The wrist of a prosthetic hand is bent by hand and held by a sprung pin. This part sits on the side of the hand's neck and receives the pin.

Measured from the bending axis, x to the fingers, z to the back of the hand:
1. The pin is 4 mm across and runs 11.5 mm from the axis. It must hold the hand in three places, where it stands 80, 110 and 140 degrees from x, turning toward the palm.
2. The locked wrist bears 14 N m.
3. The neck has a flat recess, 4 mm deep, ending at x 11.6. A cheek passes 0.15 mm outside the neck's face; the pin reaches 3.75 mm past that face.
4. Two 3 mm dowels stand in the recess at (8, -6) and (-2, 6).
5. A 4.97 mm pivot passes through on the axis.
6. A flat base lies 13 mm from the axis, and the part swings past it.
7. Sweat reaches it. 150 are needed a year.

The pin scrapes over this piece at each change of angle and then puts 14 / 0.0115 = 1,220 N on it. I choose 420 stainless, milled, hardened to 46 HRC and ground at the fits.

The plate fills the recess at 4 mm. Toward the palm it grows a lobe of 12.7 mm radius, which passes the base with 0.3 mm to spare. Closed holes for the pin would need more than 13.5 mm, so the three 4.1 mm holes break out at the rim as notches. Their mouths are about 3.5 mm wide, narrower than the pin, which therefore can't slip out.

Between two notches 1.85 mm of steel remains. The load shears it at roughly 1,220 / (1.85 x 4) = 165 MPa, which is light for hardened steel. Since the notches are open, this steel is also a tooth that bends, and that governs. The load acts about 1.55 mm above the worst section, which is 2.14 mm wide: 1,220 x 1.55 / (4 x 2.14² / 6) = 620 MPa. At 46 HRC the steel yields above 1,100 MPa, so the tooth holds. The pin's 0.1 mm of play lets the hand rock about half a degree.

The dowel holes are 3.03 mm, so the plate slides on, and the dowels keep it from turning.

The part in CadQuery (millimetres):

```python
"""Lock plate. Dowelled to the neck's thumb side; the lock's pin drops into one of three notches.

The origin is on the bending axis: x to the fingers, y to the back of the hand, z from the neck's face inward.
"""

import math
import cadquery as cq

WRIST_FLEXED = 30  # and as far the other way
SHAFT_D = 3
PLAY = 0.03
NECK_R = 9.5
TRUNNION_D = 5
TRUNNION_DEEP = 4
LOCK_R = 11.5
LOCK_ANGLE = 70
LOCK_PIN = 4
LOCK_PLAY = 0.1
PLATE_THICK, PLATE_RIM, PLATE_END, PLATE_DOWELS = TRUNNION_DEEP, 12.7, 11.4, [(8, -6), (-2, 6)]  # the hardened plate that takes the lock's pin


def polar(r, angle, centre=(0, 0)):
    return centre[0] + r * math.cos(math.radians(angle)), centre[1] + r * math.sin(math.radians(angle))


def lock_holes():
    return [polar(LOCK_R, LOCK_ANGLE - 180 + a) for a in (-WRIST_FLEXED, 0, WRIST_FLEXED)]


def plate_blank():
    """The neck's side, with a lobe toward the palm."""
    first, last = (LOCK_ANGLE - 180 + side * (WRIST_FLEXED + 20) for side in (-1, 1))
    root_angle = first - 16
    root = polar(NECK_R, root_angle)
    return (
        cq.Workplane("XY")
        .moveTo(*polar(PLATE_RIM, last))
        .lineTo(PLATE_END, -NECK_R)
        .lineTo(PLATE_END, NECK_R)
        .lineTo(0, NECK_R)
        .threePointArc(polar(NECK_R, (90 + root_angle + 360) / 2), root)
        .lineTo(*polar(PLATE_RIM, first))
        .threePointArc(polar(PLATE_RIM, (first + last) / 2), polar(PLATE_RIM, last))
        .close()
        .extrude(PLATE_THICK)
        .edges("|Z")
        .edges(cq.selectors.NearestToPointSelector((root[0], root[1], PLATE_THICK / 2)))
        .fillet(2.1)
    )


plate = (
    plate_blank()
    .faces(">Z")
    .workplane(origin=(0, 0, 0))
    .hole(TRUNNION_D)
    .pushPoints(PLATE_DOWELS)
    .hole(SHAFT_D + PLAY)
    .pushPoints(lock_holes())
    .hole(LOCK_PIN + LOCK_PLAY)
)

result = plate
```
